A toothed belt lifts the camera stage of a greenhouse robot. This part clamps the belt to a flat 3 mm steel bracket on the stage.

- Belt: HTD 5M, 15 mm wide and endless, with 5 mm pitch. Its back is 1.7 mm thick without the teeth, which are 2.2 mm high. The smooth side lies on the bracket.
- The part works from the toothed side, between the belt's two runs, where 35 mm is free. Beside the belt, toward the column, a switch's lead runs 9.7 mm from the bracket's face.
- Toward the column, fixed stops pass 24 mm from the belt's centreline.
- The bracket is 60 mm high, and screws come through it from the smooth side.
- Pull along the belt: up to 400 N, in either direction.
- The belt must not creep or be crushed, and must come free for replacement.

Yearly need: 30.

Friction alone would need hard clamping, which crushes a belt. I let the teeth carry the pull instead: eleven grooves at 5 mm pitch share 400 N, about 36 N a tooth.

The plate is 6061, 39 × 55 × 8 mm. Its length is eleven pitches, so its ends lie midway between teeth; at 58 mm each end would cut 0.5 mm into the next tooth. A channel 16 mm wide and 1.7 mm deep takes the belt's back, and the grooves go 2.2 mm deeper. The lands on either side, at least 10 mm wide, seat metal on metal on the bracket. So the screws can be fully tightened while the belt is only held in place, not squeezed.

Four M4 threads run through the lands at ±13.5 and ±20 mm. Half the width is 19.5 mm, which passes the stops with 4.5 mm to spare. The thickness of 8 mm passes the switch's lead with 1.7 mm. Under the grooves 4.1 mm of metal remains.

An HTD 5M tooth has a radius of about 0.4 mm at its root, and a groove with a sharp mouth would bite into the belt there. So the long edges of each mouth are rounded to 0.4 mm.

The blank is laser-cut. Channel, grooves, their rounded mouths and the threads are then milled in one set-up, which keeps the teeth square to the belt's run.

The model, in FreeCAD:

```python
"""Grip plate. From the two lands that seat on the bracket. The belt lies in the channel between them, with its teeth in the HTD 5M grooves."""

import FreeCAD as App
import Part
from FreeCAD import Vector

BELT_W = 15
BELT_T = 1.7
BELT_PITCH, TOOTH_R, TOOTH_H, GRIP_TEETH = 5, 1.5, 2.2, 11
ROOT_R = 0.4  # at the root of the belt's teeth
GRIP_PLATE = (39, 55, 8)  # eleven pitches long, so that it ends between teeth
GRIP_SCREWS = [(y, z) for y in (-13.5, 13.5) for z in (-20, 20)]

GRIP_GROOVES = [BELT_PITCH * (k - GRIP_TEETH // 2) for k in range(GRIP_TEETH)]

(w, h, t), centre = GRIP_PLATE, BELT_T + TOOTH_H - TOOTH_R
x = (BELT_W + 1) / 2  # half the channel's width

piece = Part.makeBox(w, h, t, Vector(-w / 2, -h / 2, 0))
piece = piece.makeFillet(3, [e for e in piece.Edges if abs(e.Length - t) < 1e-6])
piece = piece.cut(Part.makeBox(2 * x, 2 * h, BELT_T, Vector(-x, -h, 0)))

outline = Part.Wire([
    Part.LineSegment(Vector(-x, -TOOTH_R, 0), Vector(x, -TOOTH_R, 0)).toShape(),
    Part.Arc(Vector(x, -TOOTH_R, 0), Vector(x + TOOTH_R, 0, 0), Vector(x, TOOTH_R, 0)).toShape(),
    Part.LineSegment(Vector(x, TOOTH_R, 0), Vector(-x, TOOTH_R, 0)).toShape(),
    Part.Arc(Vector(-x, TOOTH_R, 0), Vector(-x - TOOTH_R, 0, 0), Vector(-x, -TOOTH_R, 0)).toShape(),
])
groove = Part.Face(outline).extrude(Vector(0, 0, centre + TOOTH_R))
top = [e for e in groove.Edges if e.CenterOfMass.z > centre + TOOTH_R - 1e-4]
groove = groove.makeFillet(TOOTH_R - 0.01, top)
piece = piece.cut([groove.translated(Vector(0, y, 0)) for y in GRIP_GROOVES])

# The long edges of the grooves' mouths are rounded to suit the teeth's roots
mouth_y = TOOTH_R + ROOT_R
mouth = Part.makeBox(2 * x, 2 * mouth_y, ROOT_R, Vector(-x, -mouth_y, BELT_T))
for s in (-1, 1):
    mouth = mouth.cut(
        Part.makeCylinder(ROOT_R + 0.01, 2 * x, Vector(-x, s * mouth_y, BELT_T + ROOT_R), Vector(1, 0, 0))
    )
piece = piece.cut([mouth.translated(Vector(0, y, 0)) for y in GRIP_GROOVES])

piece = piece.cut([Part.makeCylinder(2, t, Vector(*p, 0)) for p in GRIP_SCREWS])

result = piece.removeSplitter()
Part.show(result)
```
